When a welding robot's elbow runs past its range, a round iron boss on the arm must land on a pad and stop softly enough to spare the gearbox. Each robot has two, so 800 a year.

The pad sits on a flat steel seat with two 3 mm spring pins, 12 apart, standing 6 out. Take the point midway between them as datum. The boss is 20 across. It touches when its axis is 39 straight out from the datum; that axis lies square to the line of the pins. The boss swings about the elbow axis, so at the touch its path leans 13° off square to the seat, away from the elbow axis. Along its own axis the boss covers the space from the arm's face, 9.5 to one side of the datum, to 6.5 on the other side.

It acts 85 mm from the elbow axis. The drive's peak is 412 N m, and the gearbox survives 833 N m for a moment. A runaway brings 46 J. Oil and grinding dust are about.

The gearbox allows 833 / 0.085 = 9.8 kN, and the pad has to swallow 46 J below that, so it must give by several millimetres. Steel or a thin buffer won't. I use a block of polyurethane, 55 Shore D, sawn from bar: 15 × 22 and 35 long. By estimate it crushes 10 mm at 9.6 kN, which needs a test.

A flat face would meet the round boss on a line. I hollow it to the boss's 10 mm radius, 6 deep, so contact is 18.3 wide and 14 long. At that depth the hollow's edges still flare 24° from the pad's length, so the boss swings in at 13° without catching them. The drive's peak of 4.85 kN then gives 4,850 / (18.3 × 14) = 19 MPa.

The 15 mm thickness leaves 2 mm to the passing arm. The two pin holes are 6.5 deep for pins that stand out 6, so the pad seats on its whole end, where it is also bonded. After a runaway it is renewed.

CAD program (CadQuery, mm):

```python
"""J3 stop pad."""

import math
import cadquery as cq

PAD_T = 15
PAD_WIDTH = 22
PAD_LENGTH = 35
J3_BOSS_D = 20
PAD_HOLLOW = 6
PAD_PIN_D, PAD_PIN_LENGTH, PAD_PINS = 3, 12, [(0, -6), (0, 6)]

pin_depth = PAD_PIN_LENGTH / 2 + 0.5
pin_point = pin_depth + PAD_PIN_D / 2 * math.tan(math.radians(31))

pin_hole = (
    cq.Workplane("XZ")
    .polyline([(0, 0), (PAD_PIN_D / 2, 0), (PAD_PIN_D / 2, pin_depth), (0, pin_point)])
    .close()
    .revolve(360, (0, 0), (0, 1))
)

hollow = (
    cq.Workplane("YZ")
    .center(0, PAD_LENGTH - PAD_HOLLOW + J3_BOSS_D / 2)
    .circle(J3_BOSS_D / 2)
    .extrude(PAD_T, both=True)
)

pad = cq.Workplane("XY").rect(PAD_T, PAD_WIDTH).extrude(PAD_LENGTH)
for x, y in PAD_PINS:
    pad = pad.cut(pin_hole.translate((x, y, 0)))

result = pad.cut(hollow)
```
